This piece closes the front of the gearbox in a drill-driven cartridge gun and carries the front bearings. Measure from the plunger's axis and the gearbox's front face. The housing has a rebate 2 mm deep: an arch of 26.9 mm radius, with sides leaning in 11 degrees to a flat 71.4 mm below the axis. Two 3.5 mm screws sit 69 mm below and 14.5 mm to each side, and round each of them the rebate widens to an 8.2 mm circle. On the axis, a plain bush (16 mm outside, 22 x 1 mm flange) ends 9.2 mm behind the face. The idler's 5.95 mm pin is 33.75 mm below, and ends 2.5 mm behind the face; the idler's bush, which turns on it, begins 7.75 mm behind the face. The input shaft's bush (10 mm outside, 14 x 2 mm flange) is 56.25 mm below and ends 6 mm behind it. The 10 mm threaded plunger rod needs steadying ahead of its nut, whose 13.9 mm nose ends 2 mm ahead of the face. On the return, the plunger's hub stops 6 mm ahead of the face with up to 3 kN, while the nut's wheel presses on the bush's flange equally hard. We need 20,000 a year.

Three bearing seats have to keep their distances, and the return stop has to take 3 kN. I mould the wall in PA6-GF30, 2 mm thick, with 0.1 mm of play in the rebate. The core forms all three seats, so their spacing doesn't depend on how the mould halves meet.

The stop is a 21 mm tube through the wall. The hub presses on its front end and the bush's flange on its rear end, so the force squeezes the tube and leaves the thin wall alone. At the bush's lead-in about 123 mm² is left, which gives 24 MPa.

The tube's front end is closed by 3 mm of wall with a 10.3 mm hole, the rod's front guide. One pin forms it together with the bush's seat, which keeps the two in line. Chamfers of 0.3 mm let the thread's crests enter. The bushes are pressed into bores 0.08 mm tight, while the idler pin gets 0.1 mm of play, as its other end is already fixed.

The part in CadQuery (millimetres):

```python
"""Bearing wall. Closes the gearbox, carries the front journals and steadies the rod ahead of the nut"""

from math import cos, radians, sin
import cadquery as cq

WALL = 2
DRAFT = 1
PLAY = 0.2  # moulded running fits
CASE_R = 28
CASE_H = 72.5
CASE_LEAN = 11
REBATE, GATE_FLAT_Y = 1.1, 26.2  # for the bearing wall
SCREW_X = 14.5
SCREW_Y = -69
SCREW_BOSS_R = 4
MODULE = 1.25
PINION_TEETH = 18
WHEEL_TEETH = 36
GEAR_Z = 9.5
GEAR_W = 6.5
IDLER_Y = -MODULE * (WHEEL_TEETH + PINION_TEETH) / 2
INPUT_Y = IDLER_Y - MODULE * PINION_TEETH
END_PLAY = 0.3
IDLER_BUSH = (6, 10.03, 10)  # the bore as it closes when pressed in; its ends locate the idler
IDLER_BUSH_Z = GEAR_Z + (GEAR_W - IDLER_BUSH[2]) / 2
PIN_D = IDLER_BUSH[0] - 0.05
BUSH_TIGHT = 0.08
FRONT_BUSH = (6, 10, 6, 14, 2)
NUT_BUSH = (14, 16, 8, 22, 1)
STOP_D, STOP_L = 21, 6  # tube on the bearing wall that ends the return
STEADY_D, STEADY_L, STEADY_LEAD = 10.3, 3, 0.3  # its end wall is the rod's front guide
SCREWS = [(-SCREW_X, SCREW_Y), (SCREW_X, SCREW_Y)]


def rearward(z):
    return cq.Plane((0, 0, z), (1, 0, 0), (0, 0, 1))


def forward(z):
    return cq.Plane((0, 0, z), (-1, 0, 0), (0, 0, -1))


def post(plane, places, d, length, taper=DRAFT):
    """Round bosses, or cored holes, that narrow away from the plane."""
    return cq.Workplane(plane).pushPoints(places).circle(d / 2).extrude(length, taper=taper)


def bore(plane, places, d, length, taper=0):
    return post(plane, places, d, length, taper)


def case_x(y, inset=0):
    """Half the width of the gear housing at height y."""
    return (CASE_R - inset + y * sin(radians(CASE_LEAN))) / cos(radians(CASE_LEAN))


def case_outline(inset=0):
    r, bottom = CASE_R - inset, inset - CASE_H
    shoulder = -r * sin(radians(CASE_LEAN))
    return (
        cq.Workplane("XY")
        .moveTo(-case_x(bottom, inset), bottom)
        .lineTo(case_x(bottom, inset), bottom)
        .lineTo(case_x(shoulder, inset), shoulder)
        .threePointArc((0, r), (-case_x(shoulder, inset), shoulder))
        .close()
    )


idler_front, nut_flange = IDLER_BUSH_Z - END_PLAY, GEAR_Z - END_PLAY - NUT_BUSH[4]

# a flat keeps the gate off the register
gate_flat = (
    cq.Workplane("XY")
    .center(0, GATE_FLAT_Y + CASE_R / 2)
    .rect(2 * CASE_R, CASE_R)
    .extrude(WALL)
)
wall = (
    case_outline(REBATE + PLAY / 2)
    .extrude(WALL)
    .union(post(rearward(0), SCREWS, 2 * SCREW_BOSS_R, WALL, 0))
    .cut(gate_flat)
)

wall = (
    wall.union(post(rearward(WALL), [(0, 0)], STOP_D, nut_flange - WALL))
    .union(post(forward(0), [(0, 0)], STOP_D, STOP_L))
    .cut(bore(forward(nut_flange), [(0, 0)], NUT_BUSH[1] - BUSH_TIGHT, nut_flange))
    .cut(bore(forward(nut_flange), [(0, 0)], NUT_BUSH[1] + 0.6, 1, 20))  # lead-in
    .cut(bore(forward(0), [(0, 0)], NUT_BUSH[1] - 0.4, STOP_L - STEADY_L, DRAFT))
    .cut(bore(rearward(-STOP_L), [(0, 0)], STEADY_D, STEADY_L))
)
wall = (
    wall.edges("%CIRCLE")
    .filter(lambda e: abs(e.radius() - STEADY_D / 2) < 1e-3)
    .chamfer(STEADY_LEAD)  # lead-ins for the thread's crests
)

wall = (
    wall.union(post(rearward(WALL), [(0, IDLER_Y)], PIN_D + 2 * WALL, idler_front - WALL))
    .cut(bore(forward(idler_front), [(0, IDLER_Y)], PIN_D + 0.1, idler_front - WALL))
    .cut(bore(forward(idler_front), [(0, IDLER_Y)], PIN_D + 0.7, 0.5, 35))  # lead-in
    .union(post(rearward(WALL), [(0, INPUT_Y)], FRONT_BUSH[1] + 2 * WALL, FRONT_BUSH[2] - FRONT_BUSH[4] - WALL))
    .cut(bore(rearward(0), [(0, INPUT_Y)], FRONT_BUSH[1] - BUSH_TIGHT, FRONT_BUSH[2]))
    .cut(bore(rearward(0), SCREWS, 3.9, WALL))
)

result = wall
```
